- Covers the electronics of a robot's last joint and carries a post that guides the torch cable.
- Datum: the joint's axis and the tops of three steel pillars (z = 0, outward positive).
- Pillars: M3 threads at radius 31.5, at 60, 180 and 300°. Board and pillars fill Ø70 below them.
- Foot: rests on a bonded seat ring whose plane crosses the axis at z = −49.9 and rises by 14° towards 0°. The ring's spigot fits a Ø78 bore, 2.5 high.
- Post: Ø25, parallel to the axis, 20 from it towards 0°; its foot is at z = 5.5 and its bend starts 42 higher. It is turned by hand, then locked by an M6 knob at 205°, 21 above its foot.
- Load: 50 N sideways, 150 above the post's foot.
- Spatter and dust must stay out.
- 600 a year.

A thin shell and a strong sleeve in one piece suit investment casting, which can hold 2 mm walls; a die-casting tool wouldn't pay for 600. The metal is A356, treated to T6 and painted.

The pull gives 50 × 0.15 = 7.5 N m, so the roof is 5.5 mm thick and is screwed straight onto the three pillars. Each screw then sees about 160 N, and the thin wall carries little. The heads are sunk 3 mm, with 2.5 mm left beneath.

The sleeve is Ø35 × 35 and cast solid, so metal can feed the roof through it. It is then bored Ø25.5 for the post. The bore stops at the roof's outer face, so no dust gets in. Its 4.75 mm wall takes the knob's M6 thread.

The shell is Ø82 at the foot and tapers to Ø76 at the top, which still clears the pillars. Its foot is cut at 14° to meet the seat ring.

The model, in CadQuery:

```python
"""Hood. Closes the last joint in place of a cap, and carries the hose post in its sleeve. Its roof is screwed down hard on the three pillars.
Here z = 0 is the joint's output face, 144.5 below the pillars' tops."""

import math
import cadquery as cq

RIM_Z, CAP_Z = 90.5, 121
CARRIER_Z, CARRIER_T = 79.5, 5
FIX_R = 31.5
RIM_SLANT = 14
STANDOFF_ANGLE = 60
HOOD_D = 82
HOOD_Z = 150
HOOD_SEAT_T = 4
HOOD_BORE = 78
HOOD_SINK = 3
PILLAR_L = 60
HOOD_ROOF = CARRIER_Z + CARRIER_T + PILLAR_L
SLEEVE_D, SLEEVE_L, KNOB_Z, KNOB_ANGLE = 35, 35, 21, 205
POST_D = 25
POST_OFFSET = 20
POST_PLAY = 0.5
CLEAR, HEAD = 3.4, 5.5  # M3
HOOD_FOOT = RIM_Z - 7


def round_piece(*points):
    """A round piece from the (diameter, z) corners of its half section."""
    return (
        cq.Workplane("XZ")
        .polyline([(d / 2, z) for d, z in points])
        .close()
        .revolve(360, (0, 0, 0), (0, 1, 0))
    )


def rim_plane(lift=0):
    slant = math.radians(RIM_SLANT)
    normal = cq.Vector(-math.sin(slant), 0, math.cos(slant))
    return cq.Plane(
        origin=cq.Vector(0, 0, RIM_Z) + normal * lift,
        xDir=(math.cos(slant), 0, math.sin(slant)),
        normal=normal,
    )


def hood_room():
    return (
        round_piece((0, HOOD_FOOT), (HOOD_BORE, HOOD_FOOT), (HOOD_BORE, CAP_Z), (HOOD_BORE - 6, HOOD_ROOF), (0, HOOD_ROOF))
        .faces(">Z").edges().fillet(1)
    )


def hood_casting():
    below_rim = cq.Workplane(rim_plane(HOOD_SEAT_T)).rect(3 * HOOD_D, 3 * HOOD_D).extrude(-HOOD_D)
    sleeve = (
        cq.Workplane("XY", origin=(POST_OFFSET, 0, HOOD_Z - 4))
        .circle(SLEEVE_D / 2)
        .extrude(SLEEVE_L + 4)
        .faces(">Z").edges().fillet(2)
    )
    return (
        round_piece((0, HOOD_FOOT), (HOOD_D, HOOD_FOOT), (HOOD_D, CAP_Z), (HOOD_D - 6, HOOD_Z), (0, HOOD_Z))
        .faces(">Z").edges().fillet(3)
        .cut(hood_room())
        .cut(below_rim)
        .union(sleeve)
    )


pillar_screws = (
    cq.Workplane("XY", origin=(0, 0, HOOD_Z))
    .polarArray(FIX_R, STANDOFF_ANGLE, 360, 3)
    .circle((HEAD + 1) / 2)
    .extrude(-HOOD_SINK)
    .union(
        cq.Workplane("XY", origin=(0, 0, HOOD_Z))
        .polarArray(FIX_R, STANDOFF_ANGLE, 360, 3)
        .circle(CLEAR / 2)
        .extrude(HOOD_ROOF - HOOD_Z - 1)
    )
)

post_bore = (
    cq.Workplane("XY", origin=(POST_OFFSET, 0, HOOD_Z))
    .circle((POST_D + POST_PLAY) / 2)
    .extrude(SLEEVE_L)
)

knob_way = cq.Vector(math.cos(math.radians(KNOB_ANGLE)), math.sin(math.radians(KNOB_ANGLE)), 0)
knob_hole = (
    cq.Workplane(
        cq.Plane(
            origin=cq.Vector(POST_OFFSET, 0, HOOD_Z + KNOB_Z) + knob_way * (POST_D / 2 + 7),
            xDir=(0, 0, 1),
            normal=knob_way,
        )
    )
    .circle(6 / 2)
    .extrude(-9)
)

result = hood_casting().cut(pillar_screws).cut(post_bore).cut(knob_hole)
```
